Inner half of the lid on a robot's food bowl; 50,000 a year, food-safe. Datum: centre of the lid, 0.8 above its lower edge, v rearward and w up in the lid, mm. Shut, the lid rises 7° rearward.

- Lid: 89.4 x 99.4 oval outside, 81.4 x 91.4 inside; over each magnet a boss 6.6 across, with a 4.2 socket up to w 0.3.
- Bowl: seat at w -2.4; opening 83 across at the wheel's top; dimples at (±15.5, 42.9) to centre the lid.
- Food wheel: level, vane tops 9 below the datum, hub 7.8 below. Keep portions apart and the wheel from lifting off its shaft.
- Magnets: two, 4 x 2, at (±13, -43.3), pulled downward.
- Hinge: 2.5 pin at v 52.1, w -6.4, between eyes 15.7 apart. Under it, a step's rear face lies 4.6 ahead of the pin, its top 4.2 below. The lid must stop there at 105° open, and bear a hand's push.

The lid slopes but the food wheel is level, so a plain flat liner would leave a gap growing toward the rear. A round dish in the liner corrects this: almost nothing deep at the front, about 9 mm at the rear, its underside level when shut. It runs 2 mm above the vanes and 0.8 mm above the hub, too little for the wheel to leave its shaft.

The part is moulded in ABS, 1.6 mm thick, with a raised lip that centres it in the lid for welding. Round the lip runs a ridge, 0.3 mm high and 0.6 mm wide at its foot, that melts in the ultrasonic weld; without it the flat faces would melt late and unevenly. Its crest lies 0.4 mm outside the lid's inner wall, so that it passes behind the fingernail notch in the lid's front edge. The magnets' holes break this ridge, so a ring of the same section round each hole closes the weld there and keeps water out of the lid. At the rear, a 15.5 mm wide tab carries the hinge's knuckle and a tail that meets the step at 105°. Five ribs lead a push on the open lid from its edge into this tab.

The magnets drop in from above and rest on lips with 3 mm holes, so their pull cannot free them. Two pips, 0.5 mm high, enter the dimples. Two slides form the 2.7 mm hinge bore, one from each side.

The part in build123d (millimetres):

```python
"""Lid liner."""

import math
from build123d import *

RIB_DRAFT = 0.75
GAP = 0.3
PLAY = 0.2  # of a slip fit: twice what a moulding strays
LID_Y, LID_Z, LID_RAKE = 18.5, 106, 7
OPENING_A = 45
OPENING_B = 50
LID_A = OPENING_A - GAP
LID_B = OPENING_B - GAP
LID_SKIRT = 0.8
LINER_T = 1.6
SEAT_W = -LID_SKIRT - LINER_T
LID_SWING = 105
LINER_RIBS, LINER_RIB_PITCH, LINER_RIB_H = 5, 3.5, 4
ROOF_Z, ROOF_R, ROOF_V, ROOF_DRAFT = 99, 40.1, -0.7, 3  # the liner's level roof over the pockets
PIP_D, PIP_H, PIP_X, PIP_V = 3.2, 0.5, 15.5, 42.9
HINGE_V, HINGE_W, HINGE_PIN_D, HINGE_L, KNUCKLE_R, KNUCKLE_L = 52.1, -6.4, 2.5, 22, 3, 15.5  # sunk flush with the shell
HINGE_BORE = HINGE_PIN_D + PLAY
STOP_AHEAD = 4.6
STOP_TOP = 4.2
STOP_FOOT = 5.8
TAB_T = 5.6
TAB_SLOT_U = 2.8
MAGNET_D, MAGNET_X, MAGNET_V, MAGNET_DOT_D = 4, 13, -43.3, 3
MAGNET_W = SEAT_W + 0.5
RIDGE_H, RIDGE_W, RIDGE_TIP = 0.3, 0.6, 0.1  # melts in the weld to the lid
SIDES = (-1, 1)


def tan(degrees):
    return math.tan(math.radians(degrees))


LID_SHUT = Location((0, LID_Y, LID_Z), (LID_RAKE, 0, 0))


def post(x, y, foot, tip, d, draft=RIB_DRAFT, mode=Mode.ADD):
    """A boss, or the hole that a core pin leaves: d across at its tip, wider toward its foot."""
    radii = (d / 2 + abs(tip - foot) * tan(draft), d / 2)[::1 if tip > foot else -1]
    with Locations((x, y, (foot + tip) / 2)):
        Cone(*radii, abs(tip - foot), mode=mode) if draft else Cylinder(d / 2, abs(tip - foot), mode=mode)


def pad(x, y, foot, tip, length, width, r=0.0, draft=RIB_DRAFT, turn=0.0, mode=Mode.ADD):
    """A rib, block or pocket: length by width at its tip, wider toward its foot."""
    ends = []
    for z, more in ((foot, abs(tip - foot) * tan(draft)), (tip, 0)):
        with BuildSketch(Plane(Location((x, y, z), (0, 0, turn)))) as end:
            RectangleRounded(length + 2 * more, width + 2 * more, r + more) if r else Rectangle(length + 2 * more, width + 2 * more)
        ends.append(end.sketch)
    loft(ends, ruled=True, mode=mode) if draft else extrude(ends[0], tip - foot, mode=mode)


def outline(plane, points):
    """A closed sketch; a point with a third number is rounded to that radius."""
    with BuildSketch(plane) as sketch:
        Polygon(*(p[:2] for p in points), align=None)
        for x, y, r in (p for p in points if len(p) > 2):
            fillet(sketch.vertices().sort_by_distance((x, y))[0], r)
    return sketch.sketch


def oval(plane, a, b):
    with BuildSketch(plane) as sketch:
        Circle(a) if a == b else Ellipse(a, b)
    return sketch.sketch


def slab(plane, points, thickness, mode=Mode.ADD):
    """An outline, extruded along its plane's normal."""
    extrude(outline(plane, points), thickness, dir=plane.z_dir, mode=mode)


def both(points):
    return [(side * x, *rest) for x, *rest in points for side in SIDES]


MAGNETS = both([(MAGNET_X, MAGNET_V)])
PIPS = both([(PIP_X, PIP_V)])


def hinge_bore(d, y, z):
    with BuildPart() as bore:
        extrude(oval(Plane((-HINGE_L / 2 - 1, y, z), z_dir=(1, 0, 0)), d / 2, d / 2), 90)
    return bore.part


TAIL = Location((HINGE_V, HINGE_W, 0), (0, 0, LID_SWING - LID_RAKE))  # the floor's directions, as the open lid sees them
TAIL_TIP = (1.3 - STOP_AHEAD, -STOP_FOOT - 0.3)


def roof(inset=0.0):
    """The dish in the liner whose underside is level when the lid is shut. It closes the pockets and keeps their wheel down"""
    with BuildPart() as dish:
        post(0, ROOF_V, SEAT_W - 15, SEAT_W + (LINER_T if inset else 0), 2 * (ROOF_R - inset), -ROOF_DRAFT)
        split(bisect_by=Plane(LID_SHUT.inverse() * Pos(0, 0, ROOF_Z + inset)))
    return dish.part


def weld_ridge(u, v, a, b):
    """A closed ridge on the liner's top, which melts in the ultrasonic weld"""
    with BuildPart() as ridge:
        for way, mode in ((1, Mode.ADD), (-1, Mode.SUBTRACT)):
            loft([oval(Plane((u, v, w)), a + way * half, b + way * half)
                  for w, half in ((-LID_SKIRT, RIDGE_W / 2), (RIDGE_H - LID_SKIRT, RIDGE_TIP / 2))], ruled=True, mode=mode)
    return ridge.part


top, low = -LID_SKIRT, -LID_SKIRT - TAB_T
with BuildPart() as liner:
    extrude(oval(Plane((0, -0.45, SEAT_W)), LID_A - 0.9, LID_B - 1.35), LINER_T)
    with BuildSketch(Plane.XY.offset(top)):  # lip that centres it in the lid
        Ellipse(LID_A - 4 - PLAY, LID_B - 4 - PLAY)
        Ellipse(LID_A - 5.3, LID_B - 5.3, mode=Mode.SUBTRACT)
        with Locations((0, LID_B - 6)):
            Rectangle(KNUCKLE_L + 2, 20, mode=Mode.SUBTRACT)
        with Locations(*MAGNETS):
            Circle(MAGNET_D / 2 + 2, mode=Mode.SUBTRACT)
    extrude(amount=0.8)
    with BuildPart(mode=Mode.PRIVATE) as tab:  # with its knuckle, and the tail that stops it past upright
        with BuildSketch(Plane.YZ):
            Polygon((ROOF_R - 3, low), (LID_B - 8, low), (LID_B - 2.2, low - 0.6), (HINGE_V - 1.2, HINGE_W - 2.7), (HINGE_V + 1.7, HINGE_W + 2.4),
                    (LID_B - 0.3, top), (ROOF_R - 3, top), align=None)
            with Locations(TAIL):
                Polygon((0, 0), (-KNUCKLE_R + 0.1, -0.5), (-STOP_AHEAD, -STOP_TOP), (-STOP_AHEAD, -STOP_FOOT), TAIL_TIP, (2.1, -2.1), align=None)
            with Locations((HINGE_V, HINGE_W)):
                Circle(KNUCKLE_R)
        extrude(amount=KNUCKLE_L, both=True)
        pad(0, LID_B, top, HINGE_W - 5, KNUCKLE_L - 0.2, LID_B, draft=0.55, mode=Mode.INTERSECT)
        for side in SIDES:
            pad(side * TAB_SLOT_U, LID_B - 7.5, HINGE_W - 5, SEAT_W - 0.6, 1.4, 11.5, mode=Mode.SUBTRACT)
    add(tab.part)
    add(roof())
    with BuildPart(mode=Mode.PRIVATE) as ribs:  # they lead a hand's push from the lid's edge to the tab
        for k in range(LINER_RIBS):
            pad((k - (LINER_RIBS - 1) / 2) * LINER_RIB_PITCH, 0, SEAT_W - 12, top + LINER_RIB_H, 0.95, 2 * LID_B)
        slab(Plane.YZ.offset(-KNUCKLE_L), [(12 - LID_B, SEAT_W - 12), (LID_B - 6, SEAT_W - 12), (LID_B - 6.1, top + 1),
                                           (LID_B - 14, top + LINER_RIB_H), (0, top + LINER_RIB_H), (12.1 - LID_B, top + 1)], 2 * KNUCKLE_L, Mode.INTERSECT)
    add(roof(LINER_T) - ribs.part, mode=Mode.SUBTRACT)
    add(split(ribs.part, Plane.XY.offset(top), mode=Mode.PRIVATE))
    add(hinge_bore(HINGE_BORE, HINGE_V, HINGE_W), mode=Mode.SUBTRACT)
    add(weld_ridge(0, 0, LID_A - 3.6, LID_B - 3.6))  # close to the lid's inner wall, behind its fingernail notch
    for u, v in MAGNETS:
        add(weld_ridge(u, v, MAGNET_D / 2 + 0.6, MAGNET_D / 2 + 0.6))
        post(u, v, top + 1, MAGNET_W, MAGNET_D + PLAY, 0, Mode.SUBTRACT)
        post(u, v, MAGNET_W, SEAT_W, MAGNET_DOT_D, 0, Mode.SUBTRACT)
    for u, v in PIPS:  # they centre the shut lid in two dimples of the rim
        post(u, v, SEAT_W, SEAT_W - PIP_H, PIP_D - 2 * PIP_H, 45)

result = liner.part
```
